Two of these plates, one each side of the middle, carry the seat and backrest hinges of a weight bench above its spine. 8,000 are needed a year.

Take the datum at the spine's peak, on its top face. The spine is 50 mm wide. It runs level to the front of the peak and falls at 23° behind it.

- Backrest hinge: a 22 mm steel sleeve, axis 23 mm behind the datum and 59 mm above it.
- Seat hinge: the same size of sleeve, 21 mm ahead and 59 mm above.
- Both sleeves run crosswise through both plates.
- The inner faces of the seat's rails turn 25 mm either side of the middle; the plates must stay between them.
- The worst tipping load comes from the backrest: 2.7 kN forward and 2.0 kN up at its hinge, shared by the pair.

Both hinges sit at the same height, 44 mm apart, so one flat plate can hold the two sleeves in line. I cut it by laser from 4 mm S235 and weld it to the spine and sleeves.

The top is a slot shape of 17 mm radius round both axes. With holes of 22.25 mm, that leaves about 6 mm of steel round each sleeve. Below, the plate widens to a foot that stands 52 mm along the level beam. Its heel follows the slope for another 8 mm, so the plate bridges the joint at the peak.

The backrest tips the plates forward. That makes the long foot worth having: in front of the triangular window about 9 mm of steel remains, which carries roughly 80 MPa. The window's corners are rounded to 2 mm.

CAD program (CadQuery, mm):

```python
"""Hinge plate. Drawn about the backrest's hinge; it stands astride the frame's peak and carries the seat's hinge too."""

from math import atan2, cos, degrees, radians, sin, tan
import cadquery as cq

BEAM = (50, 50, 2)
PIVOT_SLEEVE = (22, 2)  # holds a bush in each end
PLATE = 4
WELD_PLAY = 0.25  # of a hole round the tube that is welded into it
CAP_D = 74
WHEELBASE = 1330
FOOT_Z = CAP_D / 2
BEAM_Z, KNEE_X = 364, 571
BEAM_TOP = BEAM_Z + BEAM[1] / 2
SLOPE = degrees(atan2(BEAM_Z - FOOT_Z, WHEELBASE - KNEE_X))
HINGE = (599, 448)
SEAT_HINGE = (555, HINGE[1])
HINGE_PLATE_X = 524
HINGE_EYE = 17
HINGE_WINDOW = [(-58, -52), (-31, -52), (-37, -33)]  # from the hinge


def polar(r, angle):
    return r * cos(radians(angle)), r * sin(radians(angle))


top, toe, seat = BEAM_TOP - HINGE[1], HINGE_PLATE_X - HINGE[0], SEAT_HINGE[0] - HINGE[0]
peak = KNEE_X + BEAM[1] / 2 * tan(radians(SLOPE / 2)) - HINGE[0]
dx, dy = polar(8, -SLOPE)
heel = (peak + dx, top + dy)

web = (
    cq.Workplane("XY")
    .polyline([polar(HINGE_EYE, 180), (toe, top + 3), (toe, top), (peak, top), heel, polar(HINGE_EYE, -25)])
    .close()
    .extrude(PLATE)
)
eyes = cq.Workplane("XY").center(seat / 2, 0).slot2D(abs(seat) + 2 * HINGE_EYE, 2 * HINGE_EYE).extrude(PLATE)
holes = (
    cq.Workplane("XY")
    .pushPoints([(0, 0), (seat, 0)])
    .circle((PIVOT_SLEEVE[0] + WELD_PLAY) / 2)
    .extrude(PLATE)
)
window = cq.Workplane("XY").polyline(HINGE_WINDOW).close().extrude(PLATE).edges("|Z").fillet(PLATE / 2)

result = web.union(eyes).cut(holes).cut(window)
```
